Two air cylinders tilt the beam of a stone-slab lifter. Each hangs from a 20 mm pin between a pair of lugs under the hanger's head plate, and this is one such lug. With four per lifter we need 1,200 a year.

Datum is the head plate's lower back edge. The pin lies 39.5 mm ahead of it and 11 mm below. The plate is 9.53 mm thick. Its front is upright for 21 mm, then curves back with an outside radius of 31.5 mm.

The cylinder's eye is 32 mm wide and needs 0.4 mm on each side. The pin's circlips sit 24.7 mm from the eye's middle. The cylinder's square cap begins 35 mm below the pin, and the cylinder swings about 4 degrees.

At 8 bar a 100 mm bore pushes up with 6.3 kN, 3.1 kN on each lug. Expect water and stone grit.

The cylinder pushes up, 30 mm ahead of the plate's front, so the lug must carry both thrust and bending into the plate. A step reaches under the plate's lower edge and takes the thrust by contact. Above it the lug lies along the front face and follows the first 30 degrees of the bend, which gives the weld length against the bending.

Between eye and circlip there is room for 8.3 mm, so it is cut from 7.94 mm plate. Close to the plate the lug is about 50 mm deep: 3,100 N × 30 mm / 3,300 mm³ = 28 N/mm². S355 carries that easily and welds well.

Round the pin the outline has a radius of 18 mm. That leaves 8 mm of steel beside the hole and 17 mm to the cylinder's cap. A laser cuts the outline only. The 20 mm holes are drilled and reamed in line through all four lugs after welding, because welding would pull finished holes out of line.

The model, in FreeCAD:

```python
"""Head lug."""

import FreeCAD as App
import Part
from FreeCAD import Vector
from math import acos, atan2, cos, hypot, radians, sin

PLATE_8 = 7.94
PLATE_10 = 9.53
HEAD_BEND_R = 22  # inside radius of the head plate's bend
HEAD_FLANGE = 21
LUG_R = 18
LUG_PIN = (-39.5, -11)  # x, y from the head plate's lower back edge; x points to the back, y up
PIN_D = 20


def polar(r, angle):
    return Vector(r * cos(radians(angle)), r * sin(radians(angle)), 0)


def tangent(point, centre, r, side):
    """Where a line from point touches a circle; side 1 lies anticlockwise from the point."""
    dx, dy = point[0] - centre[0], point[1] - centre[1]
    angle = atan2(dy, dx) + side * acos(r / hypot(dx, dy))
    return Vector(centre[0] + r * cos(angle), centre[1] + r * sin(angle), 0)


centre = Vector(HEAD_BEND_R, HEAD_FLANGE, 0)
outer = HEAD_BEND_R + PLATE_10 + 0.1
tip = centre + polar(outer, 150)
nose, heel = Vector(tip.x - 6, tip.y, 0), Vector(0, -6, 0)
front, back = tangent(nose, LUG_PIN, LUG_R, 1), tangent(heel, LUG_PIN, LUG_R, -1)
bend = Vector(centre.x - outer, HEAD_FLANGE, 0)

edges = Part.makePolygon([back, heel, Vector(0, 0, 0), Vector(bend.x, 0, 0), bend]).Edges
edges.append(Part.Arc(bend, centre + polar(outer, 165), tip).toShape())
edges += Part.makePolygon([tip, nose, front]).Edges
edges.append(Part.Arc(front, Vector(LUG_PIN[0], LUG_PIN[1] - LUG_R, 0), back).toShape())

profile = Part.Face(Part.Wire(edges))
profile.translate(Vector(0, 0, -PLATE_8 / 2))
lug = profile.extrude(Vector(0, 0, PLATE_8))
pin = Part.makeCylinder(PIN_D / 2, 2 * PLATE_8, Vector(*LUG_PIN, -PLATE_8))

result = lug.cut(pin)
Part.show(result)
```
